Four hundred thousand of these a year line the knuckles of a door hinge, two to a hinge, and let a 60 kg door turn on a plated 8 mm pin without oil. Measured inward from the knuckle's face at the gap, the bore is 10.00 to 10.06 mm wide and 24 mm long, and a cap's stem fills it from 20 mm on; outside that face there is 1 mm of room before the frame's 15 mm knuckle, which presses on this part with up to 590 N, while the pin pushes sideways with 105 N. The part must also catch, by hand force, either the pin, which narrows from 8 mm at 17.8 mm to 6.1 mm at 19.4 mm, or a cap's 8 mm plug with a 7.2 mm groove from 18.9 to 20 mm.

Acetal runs dry on plated steel and is springy enough to form the catch, so one moulding does three jobs. The 13.5 mm flange takes the thrust: about 50 mm² is backed by steel, which gives 12 MPa. At 0.8 mm thick it stays within the 1 mm of room.

The first 7 mm of the sleeve is a straight 10.1 mm seat, held to +0.12/-0.02 so that it is tight in the largest bore. The 8.3 mm bore closes by about 0.1 mm when pressed in and still clears the pin.

The sleeve ends at 19.5 mm, short of the cap's stem. Two crossed slits, 7.5 mm deep, divide its end into four fingers with a 7.4 mm bead inside. An 8 mm pin or plug opens them by 0.3 mm; outside they taper to 9.15 mm, which leaves 0.4 mm of room at the tip. The bead's 30 degree flank lets go under a firm pull. The bore narrows to the bead from both ends, so the mould needs no slides.

CAD program (CadQuery, mm):

```python
"""Bush. Origin in the face that seats on the knuckle; the sleeve points down."""

from math import radians, tan
import cadquery as cq

SHEET = 2.5
KNUCKLE_D = 15
KNUCKLE_L = 24  # leaves room for a 50 mm frame knuckle between the flanges
BORE = KNUCKLE_D - 2 * SHEET  # plain, as sized in the die
PIN_D = 8  # the frame part's knuckle goes on this
FLANGE_D = 13.5
FLANGE_H = 0.8  # as thin as the mould can be fed through
FLANGE_EDGE_R = 0.3
BUSH_MOUTH_D = 9.4
BUSH_BORE, BEARING_L = PIN_D + 0.3, 8  # closes by 0.1 when pressed in; has draft beyond
SLEEVE_L = 19.5
SEAT_D, SEAT_L = BORE + 0.1, 7  # pressed into the knuckle; has draft beyond
CONE_D, CONE_END_D, CONE_L = SEAT_D - 0.15, 9.15, 8  # leads the bush in; leaves the fingers room to open
FINGER_L, FINGER_BORE = 7.5, PIN_D + 0.05
SLIT_W, SLIT_R, SLIT_DRAFT = 2.5, 1, 1
BEAD_D, BEAD_L = PIN_D - 0.6, 1
BEAD_LEAD_L, BEAD_LEAD_D = 0.6, 7.8
CATCH = 30  # degrees from the axis; bead and shoulders part under a hand's pull
CAP_H = 3.8
COLLAR_H = 0.5
CAP_RISE = CAP_H + COLLAR_H


def catch_at(d):
    """How far from a cap's outer face the cone of the bead's flank has the diameter d."""
    return CAP_RISE + KNUCKLE_L - SLEEVE_L + BEAD_L + (d - BEAD_D) / 2 / tan(radians(CATCH))


def bush_bore():
    """The bush's inside from the flange to the bead's crest, as (r, z)."""
    flank = catch_at(FINGER_BORE) - catch_at(BEAD_D)
    return [(BUSH_BORE / 2, 0), (BUSH_BORE / 2, -BEARING_L), (FINGER_BORE / 2, BEAD_L + flank - SLEEVE_L),
            (BEAD_D / 2, BEAD_L - SLEEVE_L)]


flange = (
    cq.Workplane("XY")
    .circle(FLANGE_D / 2)
    .extrude(FLANGE_H)
    .faces(">Z")
    .edges()
    .fillet(FLANGE_EDGE_R)
    .faces(">Z")
    .workplane()
    .cskHole(BUSH_BORE, BUSH_MOUTH_D, 90)
)

sleeve = (
    cq.Workplane("XZ")
    .polyline([
        *bush_bore(), (BEAD_D / 2, BEAD_LEAD_L - SLEEVE_L), (BEAD_LEAD_D / 2, -SLEEVE_L),
        (CONE_END_D / 2, -SLEEVE_L), (CONE_D / 2, CONE_L - SLEEVE_L),
        (SEAT_D / 2, -SEAT_L), (SEAT_D / 2, 0),
    ])
    .close()
    .revolve(360, (0, 0, 0), (0, 1, 0))
)

bush = flange.union(sleeve)

slit = cq.Sketch().trapezoid(SLIT_W, FINGER_L, 90 - SLIT_DRAFT).vertices(">Y").fillet(SLIT_R)
for plane in ("XZ", "YZ"):
    bush = bush.cut(
        cq.Workplane(plane, origin=(0, 0, FINGER_L / 2 - SLEEVE_L))
        .placeSketch(slit)
        .extrude(BORE, both=True)
    )

result = bush
```
